Over the right drive wheel of a floor robot, this part closes the wheel's bay, holds down its swinging arm and takes the spring's push; 50,000 a year. From the robot's centre on the floor (x rearwards, y right, z up), the arm pivots at x = -39, z = 32 on a 28 mm collar at y = 82 and an 8 mm trunnion at y = 108, each half held by the chassis; its top, at z = 46.5, must stop there near x = 10, and a spring of 8 mm diameter, 19.5 long at 6.7 N, stands on it at x = -9, y = 94. The 64 mm wheel, 16 wide and centred at x = 12, y = 115, z = 32, carries up to 9 N, a clip-in switch of 5.8 × 16 mm sits at x = -21, y = 94, z = 58.6 on a 4 mm thick seat, chassis bosses end at z = 33 at (41, 92), (12, 133.5) and (-29.8, 115), and the shell begins at z = 68.5, but at 64.5 ahead of x = -46 and, under the bed of the bin's handle, inboard of y = 84.5; between y = 87 and 105 its hinge troughs hang to z = 64.5 ahead of x = -16.5, and their wells to 58.4 ahead of x = -45.5. The housing stands on the chassis's 2 mm bay walls, which end at z = 32; inside they measure x = -55.5 to 33, y = 83.1 to 107.1 round the arm, and x = -26 to 46.5, y = 104.5 to 125.5 round the wheel.

One moulded ABS shell with 2 mm walls does all these jobs and draws straight off its core.

The wheel's top is at 64 mm, so the arch is 66 mm high inside and 68 outside, just under the shell. Over the arm the roof drops to 58 mm, 0.4 mm under the shell's wells. The spring needs its seat at 46.5 + 19.5 = 66 mm, so a small round tower rises there.

Half-round saddles, 0.3 mm larger than collar and trunnion, complete the chassis's bearings. A rib hangs from the roof to 46.5 mm as the arm's stop. With 9 N at the wheel it takes (9 × 51 - 6.7 × 30)/49 = 5.3 N, little for a 1.4 mm rib loaded along its height.

A raised collar with a 4 mm deep opening holds the switch. Three ears, 2.8 mm thick, carry the screws; each is recessed by 1 mm over its boss, which locates the housing before it is screwed down.

The model, in CadQuery:

```python
"""Right wheel housing."""

import math
import cadquery as cq

WALL = 2.0
DRAFT = 1.0
RIB_DRAFT = 0.6
ROOT, CORNER = WALL / 2, 1.5 * WALL  # radii inside and outside, where walls meet
THIN_ROOT = 0.8
PLAY = 0.3  # between mouldings that pass each other
BOSS = 5.6
CLEAR = 2.9
MODULE = 0.5
PINION_TEETH = 10
CLUSTER_TEETH = (36, 14)
AXLE_TEETH = 44
WHEEL_X = 12
WHEEL_R = 32
ARM_Y = 83.5
ARM_R = 14.5
ARM_DEPTH = 18.5
WHEEL_REACH = 3.5
FIRST_GEAR_X, GEAR_PITCH = MODULE * (PINION_TEETH + CLUSTER_TEETH[0]) / 2, MODULE * sum(CLUSTER_TEETH) / 2
GEAR_Z = 3.0
GEAR_STEP = 3.6
CLUSTERS = [(FIRST_GEAR_X + k * GEAR_PITCH, GEAR_Z + k * GEAR_STEP) for k in range(3)]
ARM = CLUSTERS[-1][0] + MODULE * (CLUSTER_TEETH[1] + AXLE_TEETH) / 2
PIVOT_X = WHEEL_X - ARM
COLLAR_R, TRUNNION_R = 14, 4
ARM_BAY, WHEEL_BAY = (-55.5, 33, 83.1, 107.1), (-22.5, 46.5, 104.5, 125.5)
ARM_ROOF, WHEEL_ROOF = 58, 68
HOUSING_EARS = [((41, 92), (34, 92)), ((12, 133.5), (12, 126.5)), ((-29.8, 115), (-29.8, 108.1))]
SPRING_AT, SPRING_Y, SPRING_D = 30, 94, 8  # 3.9 N at the wheel, which carries 5.6 N: the arm rests on its upper stop
DROP_SWITCH_X, DROP_SWITCH, DROP_SEAT = PIVOT_X + 18, (5.8, 16), ARM_ROOF + 0.6  # the arm sinks 5.75 mm under the front edge of its leaf


def patch(x, y, size, r, z0, z1, draft=0):
    """A block about x, y with rounded corners, narrowing from z0 to z1 by the draft."""
    sketch = cq.Sketch().rect(*size).vertices().fillet(r)
    return cq.Workplane("XY", origin=(x, y, z0)).placeSketch(sketch).extrude(z1 - z0, taper=draft)


def bay(plan, grow, z1):
    """A bay's plan, grown all round and raised from the axle's height to z1."""
    x0, x1, y0, y1 = plan
    size = (x1 - x0 + 2 * grow, y1 - y0 + 2 * grow)
    return patch((x0 + x1) / 2, (y0 + y1) / 2, size, 2 + grow, WHEEL_R, z1, DRAFT)


def housing_body(inset=0.0):
    r = WHEEL_ROOF - WHEEL_R - 3 - inset
    arm_roof, wheel_roof = ARM_ROOF - inset, WHEEL_ROOF - inset
    arch = (
        cq.Workplane("XY")
        .box(WHEEL_BAY[1] - WHEEL_BAY[0] + 6 - 2 * inset, 200, wheel_roof, centered=False)
        .translate((WHEEL_BAY[0] - 3 + inset, 0, 0))
        .edges("|Y and >Z")
        .fillet(r)
    )
    body = (
        bay(WHEEL_BAY, WALL - inset, WHEEL_ROOF)
        .intersect(arch)
        .faces("%CYLINDER or >Z")
        .edges("not (|Y and >Z)")
        .fillet(CORNER - inset)
    )
    arm = bay(ARM_BAY, WALL - inset, arm_roof).faces(">Z").edges().fillet(CORNER - inset)
    body = body.union(arm)
    if not inset:
        wall_y = WHEEL_BAY[2] - WALL
        body = body.edges(
            cq.selectors.BoxSelector((-5, wall_y - 1, ARM_ROOF - 0.1), (25, wall_y + 1, ARM_ROOF + 0.1))
        ).fillet(ROOT)

    x, y = PIVOT_X + SPRING_AT, SPRING_Y
    tower = (
        cq.Workplane("XY", origin=(x, y, arm_roof))
        .circle(SPRING_D / 2 + 2.6 - inset)
        .extrude(wheel_roof - arm_roof, taper=DRAFT)
        .faces(">Z")
        .edges()
        .fillet(WALL + 0.4 - inset)  # the spring's seat stays flat
    )
    return (
        body.union(tower)
        .edges(cq.selectors.BoxSelector((x - 0.5, y - 0.5, arm_roof - 0.1), (x + 0.5, y + 0.5, arm_roof + 0.1)))
        .fillet(ROOT)
    )


arm_top, screws = WHEEL_R + ARM_R, [ear for ear, root in HOUSING_EARS]
housing = housing_body()

# it covers the front of the chassis's bay
flange = (
    cq.Workplane("XY")
    .box(WHEEL_REACH + WALL - 1, WHEEL_BAY[3] - WHEEL_BAY[2] + 2 * WALL, 2.8, centered=False)
    .edges("|Z and <X")
    .fillet(2 + WALL)
    .translate((WHEEL_BAY[0] - WHEEL_REACH - WALL, WHEEL_BAY[2] - WALL, WHEEL_R))
)
for a, b in HOUSING_EARS:
    ear = (
        cq.Workplane("XY", origin=((a[0] + b[0]) / 2, (a[1] + b[1]) / 2, WHEEL_R))
        .slot2D(math.dist(a, b) + BOSS + 2.6, BOSS + 2.6, math.degrees(math.atan2(b[1] - a[1], b[0] - a[0])))
        .extrude(2.8)
    )
    flange = flange.union(ear)
housing = housing.union(flange).cut(housing_body(WALL))

# The arm's two bearings, half in the chassis and half in the wheel housing.
for r, y in ((COLLAR_R, ARM_BAY[2] - 3), (TRUNNION_R, ARM_BAY[3] - 1)):
    housing = housing.cut(cq.Workplane("XZ", origin=(PIVOT_X, y, WHEEL_R)).circle(r + PLAY / 2).extrude(-4))

# the arm's upper stop
x0, x1 = WHEEL_X - 2.6, WHEEL_X - 1.2
y0, y1 = ARM_BAY[2] - 0.5, ARM_Y + ARM_DEPTH + WALL
ceiling = ARM_ROOF - WALL
spread = 2 * (ceiling - arm_top) * math.tan(math.radians(RIB_DRAFT))
length, width = x1 - x0 + spread, y1 - y0 + spread
stop_plane = cq.Workplane("XY", origin=((x0 + x1) / 2, (y0 + y1) / 2, ceiling))
plate = stop_plane.rect(length + 6 * THIN_ROOT, width + 6 * THIN_ROOT).extrude(1)
stop = (
    cq.Workplane("XY", origin=((x0 + x1) / 2, (y0 + y1) / 2, ceiling))
    .rect(length, width)
    .extrude(arm_top - ceiling, taper=RIB_DRAFT)
    .union(plate)
    .edges(cq.selectors.BoxSelector((x0 - 1, y0 - 1, ceiling - 0.1), (x1 + 1, y1 + 1, ceiling + 0.1)))
    .fillet(THIN_ROOT)
    .cut(plate)
)
housing = housing.union(stop)

seat = patch(
    DROP_SWITCH_X, SPRING_Y, (DROP_SWITCH[0] + 2.8, DROP_SWITCH[1] + 2.8), 1, DROP_SEAT - 2 * WALL, DROP_SEAT
)
window = (
    cq.Workplane("XY", origin=(DROP_SWITCH_X, SPRING_Y, DROP_SEAT))
    .rect(DROP_SWITCH[0] + 0.28, DROP_SWITCH[1] + 0.28)
    .extrude(-2 * WALL, taper=RIB_DRAFT)
)
housing = housing.union(seat).cut(window)

for r, depth in ((BOSS / 2 + 0.1, 1), (CLEAR / 2, 3)):
    housing = housing.cut(cq.Workplane("XY", origin=(0, 0, WHEEL_R)).pushPoints(screws).circle(r).extrude(depth))

result = housing
```
